A camera stands on a round mast on the wooden deck of a lab vehicle. This part joins the mast to the deck.

Positions are across and along the vehicle, in mm from the mast's axis, with + to the rear:
- The mast is 25 mm across, flat at its end, with an M5 thread 14 mm deep on its axis. A 4 mm pin at (0, 8.5) stands 4.5 mm out of the end, to stop it turning.
- The deck is flat plywood, with 3 mm pilot holes at (-13, -28), (13, -28) and (0, 29).
- The mast can only be fastened from below, before it goes on the deck.
- Somebody may knock the camera's top with 50 N, 325 mm above the deck, from any side.
- Five a year.

A knock gives 50 x 325 = 16.3 N m. A flat plate can take that if it reaches well past the mast, so I cut a 44 x 80 mm rectangle from 5 mm 6061 aluminium. Sideways is the worst direction for the screws: the plate tips over its long edge, 22 mm from the axis, and the most loaded wood screw pulls about 320 N. Fore and aft it is about 220 N, but there the longer overhang bends the plate beside the mast to some 40 MPa, still low for this alloy.

The mast's M5 screw comes up through the middle. Its hole is countersunk underneath, so the plate lies flat on the deck. The three outer holes are 4.5 mm, countersunk from above for 4 mm wood screws.

A 4.1 mm hole takes the pin. At 5 mm the plate is thicker than the 4.5 mm that the pin stands out, so the pin never touches the wood.

The part in build123d (millimetres):

```python
"""Mast foot."""

from build123d import *

CLEAR = {3: 3.4, 4: 4.5, 5: 5.5, 6: 6.6, 8: 9}  # clearance holes for metric screws
FOOT, FOOT_R, FOOT_SCREWS = (44, 80, 5), 3, ((-13, -28), (13, -28), (0, 29))
MAST_PIN = (4, 12)
MAST_PIN_Y = 8.5
SINK = {4: 8.2, 5: 11.2}  # countersinks: 4 for wood screws, 5 for ISO 10642
MAST_PIN_HOLE = MAST_PIN[0] + 0.1

with BuildPart() as foot:
    with BuildSketch():
        RectangleRounded(*FOOT[:2], FOOT_R)
    extrude(amount=FOOT[2])
    with Locations(Rot(180, 0, 0)):
        CounterSinkHole(CLEAR[5] / 2, SINK[5] / 2, counter_sink_angle=90)
    with Locations(*[(x, y, FOOT[2]) for x, y in FOOT_SCREWS]):
        CounterSinkHole(CLEAR[4] / 2, SINK[4] / 2, counter_sink_angle=90)
    with Locations((0, MAST_PIN_Y)):
        Hole(MAST_PIN_HOLE / 2)

result = foot.part
```
